This part ends a drone's spray lance. It joins hose to nozzle tip and houses a valve that stops dripping. Positions run forward from the lance's front end.

- Lance: 16 mm tube, 14 mm bore, with a 2.8 mm side hole at -10 for an M2.5 x 3 screw.
- Hose: 8 x 6 mm, inside the lance, crimped on.
- A 1 mm sheet bowl with a 12.2 mm hole is clamped with its back at 4.
- Tip: M12 x 1 internal thread from 5 to 20.6, flat floor at 22.2. An 8 x 1.5 mm O-ring on that floor is squeezed to 1.2 mm.
- Valve: a 6 mm ball, pushed back by a 5.5 mm spring. A stem stops the ball's front at 14.45; it needs 2 mm of lift.
- A 7 mm core reaches back to 18.7.
- Flow is 3 L/min of water-based liquid at 3 bar.
- 200 yearly.

Wet threads and a valve seat call for a corrosion-resistant metal that cuts well, so I turn the body from stainless 303.

At the rear a 6.3 mm barb with a 6.8 mm ridge holds the hose. The 13.7 mm spigot slides 20 mm into the lance, and a 16 mm collar stops it and backs the bowl. One blind tapped hole takes the retaining screw without reaching the liquid.

A 3.5 mm passage runs forward to 7 mm, where its edge is the ball's seat. The shut ball's front then lies at 12.44 mm, which leaves the 2 mm of lift. At 50 cm³/s the passage flows at 5.2 m/s.

The chamber ahead is 8.5 mm wide. Round the ball it leaves 28 mm², three times the passage. The M12 x 1 thread ends in a 10.7 mm nose at 21 mm, which presses the O-ring by the required amount.

CAD program (FreeCAD, mm):

```python
"""Nozzle body. Hose barb, spigot in the lance, and the chamber of the anti-drip ball, whose seat is the edge of the passage."""

import math
import FreeCAD as App
import Part
from FreeCAD import Vector

SPIGOT_GAP = 0.3
TUBE_WALL = 1
LANCE_D = 16
BARB, BARB_RIDGE = (6.3, 14), (6.8, 4)  # for hose 8 x 6
SPIGOT_D, SPIGOT_L, COLLAR_L = LANCE_D - 2 * TUBE_WALL - SPIGOT_GAP, 20, 4
KEEPER = (2.5, 0.45, 3)
KEEPER_THREAD = 2.7
KEEPER_AT = -10
NOZZLE_THREAD, NOZZLE_L, NOZZLE_BORE, NOZZLE_NOSE = 12, 21, 3.5, (10.7, 2.5)  # thread M12 x 1
CHAMBER_D = 8.5
SEAT_AT = 7
NOZZLE_RELIEF = (10.7, 2)


def nozzle_outline():
    """Radius and height round the outside of the nozzle body, from the barb to the nose that presses the seal."""
    spigot, barb_end, ridge = SPIGOT_D / 2, -SPIGOT_L - BARB[1], BARB_RIDGE[1] - SPIGOT_L - BARB[1]
    nose, nose_from = NOZZLE_NOSE[0], NOZZLE_L - NOZZLE_NOSE[1]
    return [(BARB[0] / 2 - 0.6, barb_end), (BARB_RIDGE[0] / 2, ridge - 0.5), (BARB_RIDGE[0] / 2, ridge), (BARB[0] / 2, ridge),
            (BARB[0] / 2, -SPIGOT_L), (spigot - 0.5, -SPIGOT_L), (spigot, 0.5 - SPIGOT_L), (spigot, 0),
            (LANCE_D / 2, 0), (LANCE_D / 2, COLLAR_L), (NOZZLE_RELIEF[0] / 2, COLLAR_L), (NOZZLE_RELIEF[0] / 2, COLLAR_L + NOZZLE_RELIEF[1]),
            (NOZZLE_THREAD / 2, COLLAR_L + NOZZLE_RELIEF[1]), (NOZZLE_THREAD / 2, nose_from - (NOZZLE_THREAD - nose) / 2), (nose / 2, nose_from), (nose / 2, NOZZLE_L)]


cone = (CHAMBER_D - NOZZLE_BORE) / 2 / math.tan(math.radians(59))
outline = nozzle_outline() + [(CHAMBER_D / 2, NOZZLE_L), (CHAMBER_D / 2, SEAT_AT + cone), (NOZZLE_BORE / 2, SEAT_AT), (NOZZLE_BORE / 2, -SPIGOT_L - BARB[1])]
points = [Vector(r, 0, z) for r, z in outline]
profile = Part.Face(Part.makePolygon(points + points[:1]))
body = profile.revolve(Vector(0, 0, 0), Vector(0, 0, 1), 360)

keeper_hole = Part.makeCylinder(KEEPER[0] / 2, KEEPER_THREAD + 1, Vector(SPIGOT_D / 2 - KEEPER_THREAD, 0, KEEPER_AT), Vector(1, 0, 0))

result = body.cut(keeper_hole)
Part.show(result)
```
